Design the lower disc of a double-seat valve; 640 a year. It shuts a line at 6 bar and 95 C, and drains the leakage room above it to the open air below.

Datum is the foot of its seat, a cone from 88 to 94 mm across, 6 mm high. An EPDM ring seals there at 46 mm radius; its heel is 4.7 mm wide, its neck 4.1. The rod's shoulder is at +1, with an M10 x 1.5 stud 15 mm long. Springs leave 1.6 kN to hold the disc shut.

It rises 40 mm. After 6 mm it meets the upper disc's flat underside, at +14, whose bead has 43 mm radius. Below, a cover's seal and guide run on 86 mm, from -108 to -128, inside a sleeve ending at -176.

During cleaning, 6 bar enters the room through a 78 mm² gap; keep the room below 0.4 bar. With the sleeve off, an 8 mm punch must turn the disc.

Line pressure would lift a plain disc, so disc, drain tube and an 86 mm balancer are one piece. The lift is then 0.6 x π(46² - 43²) = 0.5 kN against 1.6 kN. The balancer also matches the bead, so pressure doesn't part the joined discs.

It is turned from 316L bar, seat and balancer in one chucking to keep them coaxial.

The top is flat outside 39 mm radius for the bead, and dished inside it toward eight 8 mm drain holes. Their 402 mm² hold the room near 6 / (1 + (402/78)²) = 0.22 bar. They open into a 40 mm tube with 3 mm wall. Pressure on the balancer pulls that tube with 0.6 x π(43² - 20²) = 2.7 kN, or 8 MPa.

The balancer ends at -174, 2 mm inside the sleeve. Raised 40 mm, it still reaches past the guide. A 9 mm cross hole near its end takes the punch, and an undercut pocket holds the seal.

CAD program (CadQuery, mm):

```python
"""Lower disc DN100; z = 0 lies 74 mm above the foot of its seat. An 8 mm punch through the balancer turns it onto the rod."""

from math import radians, tan
import cadquery as cq

POCKET_R = 2
LOWER_POCKET = ((-0.5, -0.3), (-2.1, -0.55), (-4.5, 1.4, POCKET_R), (-4.5, 2.2), (-2.1, 4.15, POCKET_R), (-0.3, 3.8), (1.9, 3.8))
FINE = 1.5
TAP_ROOM = 2
EDGE, LEAD_IN, LEAD_IN_L = 0.5, 1, 2.5
CARBIDE = 140  # drill point


class SEAT_100:
    throat = 44
    foot = -196
    lantern_h = 79
    neck = 20
    drain = 17
    drain_hole = 8


BODY_TOP = 63
OVER_ROOM = 3
OVER_BALANCER = -1
UPPER_SEAT, LOWER_SEAT, SEAT_H = -60, -74, 6  # foot and height of the seat cones
FLUSH_GAP = 0.25  # round a lifted disc; with 6 bar in a line it keeps the leakage room under 0.4 bar
DISC_GAP = 6
LOWER_DISC_FACE = UPPER_SEAT - DISC_GAP
LOWER_SPIGOT = 14
SLEEVE_L = 54
PUNCH_HOLE, WETTED_CORNER = 9, 4
DRAIN_HOLES, HUB_T, HUB_THREAD, PUNCH_Z = 8, 28, 18, 9
ROD_FOOT = -215
ROD_STUD_R = 5


def section(*corners):
    """A closed outline; a corner with a third number is reached by an arc of that radius."""
    outline = cq.Workplane("XZ").moveTo(*corners[0])
    for x, z, *arc in corners[1:]:
        outline = outline.radiusArc((x, z), arc[0]) if arc else outline.lineTo(x, z)
    return outline.close()


def turned(*corners):
    """A section revolved about the Z axis."""
    return section(*corners).revolve(360, (0, 0, 0), (0, 1, 0))


def core_drill(d, pitch):
    return round(d - pitch + 0.01, 1)


def drill_point(d, point):
    return d / 2 / tan(radians(point / 2))


def tapped(d, pitch, depth, top, point):
    """A blind thread down from top, with the core hole under it."""
    core, floor = core_drill(d, pitch), depth + TAP_ROOM * pitch
    return turned((0, top), (d / 2, top), (d / 2, top - depth), (core / 2, top - depth), (core / 2, top - floor),
                  (0, top - floor - drill_point(core, point)))


def from_seat(seat, corners):
    return [(seat[0] + r, seat[1] + z, *arc) for r, z, *arc in corners]


def disc_rim(seat, pocket):
    """Up a disc's edge on the cone that starts at seat: the seal's pocket and the metal stop."""
    rim = OVER_ROOM - FLUSH_GAP
    return from_seat(seat, (*pocket, (rim, rim * SEAT_H / OVER_ROOM)))


def actuator_z(size):
    return BODY_TOP + size.lantern_h


def seal_pocket(seat, pocket):
    """A pocket's corners, closed outside the disc."""
    return from_seat(seat, (*pocket, (OVER_ROOM, -1)))


def balancer_end(size):
    return size.foot - SLEEVE_L + 2


def make_lower_disc_blank(size):
    """Disc, drain tube and balancer in one."""
    t, face, hub = size.throat, LOWER_DISC_FACE, actuator_z(size) + ROD_FOOT
    balancer, shoulder, end = t + OVER_BALANCER, size.foot + LOWER_SPIGOT + 2, balancer_end(size)
    rim = t + OVER_ROOM - FLUSH_GAP
    return (
        turned((0, hub - HUB_T), (size.drain, hub - HUB_T), (size.drain, shoulder + 9), (balancer - 3, shoulder - 3), (balancer - 3, end),
               (balancer - LEAD_IN, end), (balancer, end + LEAD_IN_L), (balancer, shoulder), (size.neck, shoulder + 12),
               (size.neck, LOWER_SEAT - 10), *disc_rim((t, LOWER_SEAT), [(-EDGE, -2), LOWER_POCKET[0], LOWER_POCKET[-1]]),
               (rim, face - EDGE), (rim - EDGE, face), (t - 5, face), (size.drain, hub), (0, hub))
        .edges("%CIRCLE")
        .filter(lambda edge: abs(edge.radius() - size.neck) < 0.001)
        .fillet(WETTED_CORNER)
        .cut(tapped(2 * ROD_STUD_R, FINE, HUB_THREAD, hub, CARBIDE))
    )


size = SEAT_100

blank = make_lower_disc_blank(size)
pocket = turned(*seal_pocket((size.throat, LOWER_SEAT), LOWER_POCKET))
drain_holes = (
    cq.Workplane("XY", origin=(0, 0, actuator_z(size) + ROD_FOOT))
    .polarArray(size.drain - size.drain_hole / 2 - 0.25, 0, 360, DRAIN_HOLES)
    .circle(size.drain_hole / 2)
    .extrude(-HUB_T)
)
punch_hole = (
    cq.Workplane("XZ", origin=(0, 0, balancer_end(size) + PUNCH_Z))
    .circle(PUNCH_HOLE / 2)
    .extrude(size.throat, both=True)
)

result = blank.cut(pocket).cut(drain_holes).cut(punch_hole)
```
